At the tail of a quadcopter, this holds the video antenna up behind the battery. Datum: the lower body plate's top, at the aircraft's middle; tail at +y, in mm.

- Two posts, 6 across, at (±9.5, 98). The bracket may use heights 14 to 35; below that, another bracket's 14 mm collars stand round the posts on the lower plate. A plate is then screwed down on the posts.
- Antenna socket: thread 6.35, centre at (0, 155, 61.6), leaning 21° aft. Its hexagon, 8 across flats, sits below; a 1.8 cable comes up to it.
- Antenna: 12 g, its weight 88 beyond the socket. Allow for a 10 g landing and for tumbles.
- Two 4.5 power leads run aft at x = ±2.45, height 26, and are tied down at y = 91.5.
- A receiver, 18 x 10 x 3.5, and its thin aerial lead need a place on the left.
- 4,000 a year.

An antenna that sticks out gets knocked, so its mount should bend and spring back. I mould it in TPU.

Two masts rise from the posts at 34.5° and close in on a 2.5 mm pad. Each is 10.4 mm deep and about 3 mm thick. In a 10 g landing the antenna's 1.2 N acts 84 mm behind their roots, which gives about 1 MPa. The room between them takes the cable and the socket's hexagon, and the left mast's flat outer side takes the receiver.

Each post goes into a 21.05 mm collar. Six ribs in its bore press on the post by 0.08 mm, which is easier to push on than a full tight bore. The extra 0.05 mm of height lets the plate above clamp the collars.

A hollow saddle between the collars carries the power leads and their tie. Masts and collars have draft. The socket's hole leans against the mould's pull, so it is drilled.

CAD program (build123d, mm):

```python
"""Mast bracket. Pushed onto the rear standoffs. Both masts run up to the video antenna's pad, and the left one carries the receiver.
Heights count from the ground: the brief's datum, the lower plate's top, lies at z = 19 (Z_FLOOR)."""

import math
from build123d import *

UP = (Align.CENTER, Align.CENTER, Align.MIN)
FOOT_H = 8
BRACE_T = 2
ARM_T = 6
LOWER_T = 3
STANDOFF_L = 35
STANDOFF_D = 6
Z_ARM = FOOT_H + BRACE_T
Z_DECK = Z_ARM + ARM_T
Z_FLOOR = Z_DECK + LOWER_T
TAIL_POST = (9.5, 98)
NIP = 0.05  # the collars stand so much over the posts, and the plate above clamps them
POWER_D = 4.5
COLLAR_OD, COLLAR_ID, DIPOLE_COLLAR_H = 9.2, 6.3, 14
CRUSH_RIBS, CRUSH_RIB_W, CRUSH, CRUSH_LEAD = 6, 1, 0.08, 1.5  # ribs in the collars' bores, which press on the standoffs
BRACKET_DRAFT = 1.5
COLLAR_DRAFT = 0.6
SHUT_OFF = 5
MAST_ROOT, MAST_RAKE, MAST_TOE = (8.4, 102.6, 36.75), 34.5, 1.5
MAST_T, MAST_H, MAST_DRAFT, MAST_EDGE = 3.4, 10.4, 2, 1
BRIDGE_T = 3
LEAD_Z = 45
SADDLE = (9.4, 9)
SADDLE_WALL = 2
SMA_AT = (0, 155, 80.6)
SMA_LEAN = 21
SMA_PAD_Y, SMA_PAD_W, SMA_PAD_T, SMA_POCKET_W, SMA_HOLE = (149, 161.4), 13.6, 2.5, 9.6, 6.6


def mirrored(half):
    """The whole outline of a section that is symmetric about x = 0."""
    return half + [(-x, y, r) for x, y, r in reversed(half) if x]


def blends(corners):
    """For each corner: where its radius begins, its middle and where it ends."""
    spots, out = [Vector(*c[:2]) for c in corners], []
    for k, (spot, corner) in enumerate(zip(spots, corners)):
        back, on = (spots[k - 1] - spot).normalized(), (spots[(k + 1) % len(spots)] - spot).normalized()
        half, radius = math.radians(back.get_angle(on)) / 2, corner[2]
        run = radius / math.tan(half)
        out.append((spot + back * run, spot + (back + on).normalized() * (radius / math.sin(half) - radius), spot + on * run))
    return out


def outline(corners, plane=Plane.XY):
    """A sketch of straights and radii through corners (x, y, radius)."""
    arcs = blends([(*c, 0)[:3] for c in corners])
    with BuildSketch(plane) as sketch:
        with BuildLine():
            for k, (start, middle, end) in enumerate(arcs):
                Line(arcs[k - 1][2], start)
                if (end - start).length > 1e-6:
                    ThreePointArc(start, middle, end)
        make_face()
    return plane.from_local_coords(Face(sketch.sketch_local.face().outer_wire()))


SMA = Pos(*SMA_AT) * Rot(-SMA_LEAN, 0, 0)
MASTS = [Pos(side * MAST_ROOT[0], *MAST_ROOT[1:]) * Rot(MAST_RAKE, 0, 0) * Rot(0, 0, side * MAST_TOE) for side in (-1, 1)]
MAST_CROWN = MAST_T - 2 * MAST_H * math.tan(math.radians(MAST_DRAFT))


def collar_bore(height):
    """The room in a collar, on z = 0: a clearance bore less its crush ribs, which begin in a ramp."""
    with BuildPart() as part:
        Cylinder(COLLAR_ID / 2, height, align=UP)
        with PolarLocations(COLLAR_ID / 2, CRUSH_RIBS, 180 / CRUSH_RIBS):
            Box(CRUSH_RIB_W, CRUSH_RIB_W, height, align=UP, mode=Mode.SUBTRACT)
        Cylinder((STANDOFF_D - CRUSH) / 2, height, align=UP)
        Cone(COLLAR_ID / 2 + 0.1, (STANDOFF_D - CRUSH) / 2, CRUSH_LEAD, align=UP)
    return part.part


def collar(height, parting):
    """On z = 0; it is widest at the mould's parting."""
    r, slope = COLLAR_OD / 2, math.tan(math.radians(COLLAR_DRAFT))
    with BuildPart() as part:
        revolve(outline([(0, 0), (r - slope * parting, 0), (r, parting), (r - slope * (height - parting), height), (0, height)], Plane.XZ), Axis.Z)
    return part.part


def under_masts(y):
    """The height of the masts' undersides."""
    return MAST_ROOT[2] + (y - MAST_ROOT[1]) * math.tan(math.radians(MAST_RAKE))


def on_pad(y):
    """The height of the pad's top."""
    return SMA_AT[2] + (SMA_AT[1] - y) * math.tan(math.radians(SMA_LEAN))


def under_pad():
    """The room between the masts' heads, from their undersides up to the pad's; it is open ahead and below."""
    (front, back), low = SMA_PAD_Y, under_masts(SMA_PAD_Y[0]) - SMA_PAD_T
    with BuildPart() as part:
        with BuildSketch(Plane.XY.offset(low)):
            with Locations((0, (front + back) / 2)):
                Rectangle(SMA_POCKET_W, 2 * (back - front))
        extrude(amount=2 * MAST_H, taper=COLLAR_DRAFT)
        split(bisect_by=Plane(SMA).offset(-SMA_PAD_T), keep=Keep.BOTTOM)
    return part.part


def pad_section():
    """The masts' head in y and z. Its front leans, since the mould shuts there."""
    front, back = SMA_PAD_Y
    foot = front - (on_pad(front) - under_masts(front)) * math.tan(math.radians(SHUT_OFF))
    return [(foot, under_masts(foot)), (back, under_masts(back)), (back, on_pad(back)), (front, on_pad(front))]


(x, y), parting, back = TAIL_POST, MAST_ROOT[2], SMA_PAD_Y[1]
low, high, saddle_h = Z_FLOOR + DIPOLE_COLLAR_H, STANDOFF_L + NIP - DIPOLE_COLLAR_H, LEAD_Z - POWER_D / 2 - parting
sleeve, bore, room = collar(high, parting - low), collar_bore(high), under_pad()
side_view = [(y, parting), (MAST_ROOT[1], parting), (back, under_masts(back)), (back, on_pad(back)), (y, on_pad(y))]
with BuildPart() as mast:
    extrude(outline(mirrored([(MAST_T / 2, 0, 0), (MAST_CROWN / 2, MAST_H, MAST_EDGE)]), Plane.XZ), amount=2 * (back - y), both=True)
with BuildPart() as part:
    with Locations(*MASTS):
        add(mast.part)
    extrude(outline(pad_section(), Plane.YZ), amount=SMA_PAD_W / 2, both=True)
    extrude(outline(side_view, Plane.YZ), amount=2 * x, both=True, mode=Mode.INTERSECT)
    split(bisect_by=Plane(MASTS[0]).offset(MAST_H), keep=Keep.BOTTOM)
    add(room, mode=Mode.SUBTRACT)
    with Locations(SMA):
        Hole(SMA_HOLE / 2, SMA_PAD_T)
    with BuildSketch(Plane.XY.offset(parting)):  # bridge and saddle
        with Locations((0, y)):
            Rectangle(2 * x, BRIDGE_T)
            Rectangle(*SADDLE, align=(Align.CENTER, Align.MAX))
    extrude(amount=saddle_h, taper=BRACKET_DRAFT)
    with BuildSketch(Plane.XY.offset(parting)):
        with Locations((0, y - BRIDGE_T / 2)):
            Rectangle(SADDLE[0] - 2 * SADDLE_WALL, SADDLE[1] - BRIDGE_T / 2 - SADDLE_WALL, align=(Align.CENTER, Align.MAX))
    extrude(amount=saddle_h - SADDLE_WALL, taper=BRACKET_DRAFT, mode=Mode.SUBTRACT)
    with Locations(*[(side, y, low) for side in (-x, x)]):
        add(sleeve)
        add(bore, mode=Mode.SUBTRACT)

result = part.part
```
